We need the forearm of an accordion-playing automaton, dragged along by the bellows rather than driven. Its datum is the 3 mm elbow pin, which leans about 30 degrees from upright when the arm is at rest. A flat link, 7.5 mm wide with a round end, lies on top of the forearm there, and the upper arm's end reaches over that joint to about 9 mm from the pin. The wrist is 23.5 mm from the elbow. There the forearm hangs on another 3 mm pin, about 14 degrees off square to the first when the arm is at rest, in an 8.5 mm space between the hand and the pin's 5 mm head. As the bellows opens, the forearm rocks up to 30 degrees on that wrist pin, whichever way. Loads are the arm's own few grams; 3,000 a year.

The wrist decides the shape. A plain hole can't rock 30°, so the forearm ends in a thin eye, 3 mm thick and 8 mm wide, with a 4.2 mm bore countersunk from both sides to 6.4. Only about 0.5 mm of straight bore remains, and a 3 mm pin can tilt 38° in it. The 5 mm head still can't pass. Tilted 30°, the eye takes 8 sin 30° + 3 cos 30° = 6.6 mm of the 8.5 mm space.

At the elbow, the upper half of the 9.5 mm round is cut away as far as 9.5 mm from the pin, clear of the link and the upper arm's end. The pin runs in a 3.4 mm hole.

It is beech dowel, because the eye's rim is only 0.8 mm wide at the mouth. The blank is sawn, then a router cuts the elbow lap and works the eye from both sides.

The part in CadQuery (millimetres):

```python
"""Left forearm. Along +x from the elbow. The eye is countersunk from both sides, so that it rocks on the wrist pin."""

import cadquery as cq

ARM = 9.5
PIN_RUN = 3.4  # drill for a running pin
EDGE = 0.5  # tumbled edges
ARM_END = 3.7
LEFT_FORE_L, FORE_LAP, EYE_W, EYE_T, EYE_NECK = 23.5, 9.5, 8, 3, 10
EYE_BORE, EYE_MOUTH, EYE_CONE = 4.2, 6.4, 82  # it can rock 38 degrees on the pin


def arm_dowel(start, end):
    return (
        cq.Workplane("YZ")
        .workplane(offset=start)
        .circle(ARM / 2)
        .extrude(end - start)
        .edges("%CIRCLE")
        .fillet(EDGE)
    )


neck = LEFT_FORE_L - EYE_NECK
eye = (
    cq.Workplane("XZ")
    .moveTo(neck, -EYE_W / 2)
    .lineTo(LEFT_FORE_L, -EYE_W / 2)
    .threePointArc((LEFT_FORE_L + EYE_W / 2, 0), (LEFT_FORE_L, EYE_W / 2))
    .lineTo(neck, EYE_W / 2)
    .close()
    .extrude(EYE_T / 2, both=True)
)
lap = (
    cq.Workplane("XY")
    .box(3 * ARM, 2 * ARM, ARM, centered=(False, True, False))
    .translate((FORE_LAP - 3 * ARM, 0, 0))
)
arm = (
    arm_dowel(-ARM_END, neck)
    .union(eye)
    .cut(lap)
    .copyWorkplane(cq.Workplane("XY"))
    .pushPoints([(0, 0)])
    .hole(PIN_RUN)
)
for side in (-1, 1):
    face = cq.Plane(origin=(LEFT_FORE_L, side * EYE_T / 2, 0), xDir=(1, 0, 0), normal=(0, side, 0))
    arm = (
        arm.copyWorkplane(cq.Workplane(face))
        .pushPoints([(0, 0)])
        .cskHole(EYE_BORE, EYE_MOUTH, EYE_CONE, depth=EYE_T)
    )

result = arm
```
